From the tip of a crane's boom hangs a small electromagnet, and this part is what it hangs on. Datum: the tip's pivot axis.

Above, two PVC fork cheeks straddle the boom. They are 9 mm wide, stand 6.5 mm apart and reach 21 mm below the axis; your part goes between them. The boom tilts in the fork and needs the first 6 mm below the axis free. Below, the magnet's top face lies 268 mm under the axis. A round tang, 3.4 mm across and 10 mm long, stands up from its centre.

The magnet and its load weigh about 30 g. A learner may push the magnet's lower edge, 278 mm under the axis, sideways across the fork with 5 N before the vehicle moves. Keep it below 30 g, because the boom has to be balanced. Two thin leads will be cemented along one side. 120 a year, indoors.

This is a long, light strut with a joint at each end. Solid PVC strip bonds to the cheeks, gives the leads a flat side and needs no finish. At 9 x 6.5 mm and 260 mm long it weighs about 21 g.

The 6.5 mm thickness fills the fork exactly, so the cheeks stay parallel. The rod starts 8 mm below the pivot axis, which leaves the boom room to tilt and gives 13 mm of overlap for glue on each cheek.

A push of 5 N at the magnet bends it most at the cheeks' lower edge: 5 x 257 / 63 = 20 MPa, well under the yield of PVC at about 50 MPa.

The lower end has a 3.5 mm hole, 11 mm deep. That leaves a thin film of glue round the tang and 1 mm beyond its end, so the magnet seats on its face. Edges are rounded to 0.5 mm.

CAD program (FreeCAD, mm):

```python
"""Drop rod. The origin is the centre of its lower end, 268 mm under the pivot axis; z points up."""

import FreeCAD as App
import Part
from FreeCAD import Vector

bar_h = 9
rod_w = 6.5
bar_r = 0.5
rod_l = 260
tang_hole = 3.5
tang_depth = 11


def strip_bar(width, height, length):
    bar = Part.makeBox(width, height, length, Vector(-width / 2, -height / 2, 0))
    long_edges = [e for e in bar.Edges if e.BoundBox.ZLength > length / 2]
    return bar.makeFillet(bar_r, long_edges)


rod = strip_bar(bar_h, rod_w, rod_l)
result = rod.cut(Part.makeCylinder(tang_hole / 2, tang_depth))
Part.show(result)
```
